- Gives a driven wheel of a light indoor robot car its grip on vinyl, wood and paper tracks.
- The axle must run 31.75 mm above the floor.
- Hub, measured from the wheel's mid-plane, outward positive: a rigid barrel Ø58 from −5 to +5, then a rim Ø54 from +5 to +7.8. At −5 the barrel ends in an open edge 1.6 mm thick.
- Screw heads on the car's side lie at −11.1.
- Weight on the wheel: 1.2 N. Push on a ramp: 0.48 N. Torque at motor stall: 0.078 N m, which must not turn the tyre on its hub.
- The car often turns on the spot.
- Pupils fit it by hand, without adhesive.
- Needed: 10,000 a year.

The ramp asks for a friction of 0.48 / 1.2 = 0.4, and hand fitting asks for stretch. Natural rubber offers both. It is compression moulded round a ring core, off which the tyre is stripped.

The axle height fixes the outside at Ø63.5 once the tyre is on its hub. The bore is 1.2 mm smaller than the hub, a stretch of 2.1%. With a modulus of 2.5 MPa and a section of about 42 mm², the hoop pull is 2.2 N. At a friction of 0.8 it holds 2π × 2.2 × 0.8 × 29 mm ≈ 0.32 N m, four times the stall torque.

The stretch also swells the outside by 1.1 mm, so the tyre is moulded at Ø62.4 (`TYRE_D`) and comes to Ø63.5 on the hub. Moulded at Ø63.5, it would swell to about Ø64.6 and lift the axle by 0.55 mm.

Beads 2.5 mm wide sit beyond both edges of the barrel and keep the tyre from creeping sideways. To go on, they stretch by 10%.

The tread falls 0.6 mm towards its sides, so the tyre turns on its middle. The mould parts round the centre rib, in a groove 0.5 mm deep that keeps flash off the floor.

CAD program (build123d, mm):

```python
"""Tyre."""

import math
from build123d import *

TYRE_D, TYRE_W = 62.4, 15  # as moulded; the hub swells the outside to 63.5
CROWN, SHOULDER_R, BEAD = 0.6, 2.5, 2.5
PITCHES, TREAD_DEEP, GROOVE = 28, 0.7, 0.9
RIB_Z, KNEE_Z = 1.6, 4.2  # the grooves beside the centre rib, and where the cross grooves turn
SIPE, HOOK, SEAM = 0.7, 1.6, 0.5  # the seam is a fine groove round the centre rib
RIM_D = 54
BARREL_D, BARREL_Z = 58, TYRE_W / 2 - BEAD  # carries the tread
STRETCH = 1.2  # the tyre's bore is so much smaller, and grips with four times the stall torque


def tyre_section():
    """Half section of the smooth tyre: a crowned band with a bead at each side."""
    crest, half = TYRE_D / 2, TYRE_W / 2
    seat, bed = (RIM_D - STRETCH) / 2, (BARREL_D - STRETCH) / 2
    with BuildSketch(Plane.XZ) as section:
        with BuildLine():
            side = [(crest, RIB_Z), (crest - CROWN, half), (seat, half), (seat, BARREL_Z), (bed, BARREL_Z)]
            Polyline(*side, *[(r, -z) for r, z in reversed(side)], close=True)
        make_face()
        fillet(section.vertices().group_by(Axis.X)[-2], SHOULDER_R)
        fillet([v for v in section.vertices() if abs(v.X - bed) < 1e-6], 1)
        with Locations((crest, RIB_Z), (crest, -RIB_Z)):
            Rectangle(2 * TREAD_DEEP + 0.2, GROOVE, mode=Mode.SUBTRACT)
        with Locations((crest, 0)):
            Rectangle(2 * SEAM, SEAM, mode=Mode.SUBTRACT)
    return section.sketch


def tread_cuts():
    """One pitch of one shoulder: a slanted groove, and a hooked sipe in the block beside it."""
    pitch, edge, bottom = math.pi * TYRE_D / PITCHES, TYRE_W / 2 + 1, TYRE_D / 2 - TREAD_DEEP
    slant, sipe = 0.3 * pitch, 0.4 - pitch / 2
    with BuildPart() as cuts:
        with BuildSketch(Plane.YZ.offset(bottom - 4)):
            Polygon((slant, RIB_Z), (slant + GROOVE, RIB_Z), (1.3 * GROOVE, KNEE_Z), (1.5 * GROOVE, edge), (0, edge), (0, KNEE_Z), align=None)
            Polygon((sipe - HOOK, KNEE_Z - SIPE), (sipe + SIPE, KNEE_Z - SIPE), (sipe + SIPE, edge), (sipe, edge), (sipe, KNEE_Z), (sipe - HOOK, KNEE_Z), align=None)
        extrude(amount=6)
        with BuildSketch(Plane.XZ):  # the carcass under the blocks
            Polygon((0, 0), (bottom, 0), (bottom - 0.4, BARREL_Z + 0.5), (bottom - 3.4, edge + 0.2), (0, edge + 0.2), align=None)
        revolve(axis=Axis.Z, mode=Mode.SUBTRACT)
    return cuts.part


cuts = tread_cuts()
with BuildPart() as tyre:
    revolve(tyre_section(), Axis.Z)
    with PolarLocations(0, PITCHES):
        with Locations(Rot(0, 0, 0), Rot(0, 0, 180 / PITCHES) * Rot(180, 0, 0)):
            add(cuts, mode=Mode.SUBTRACT)

result = tyre.part
```
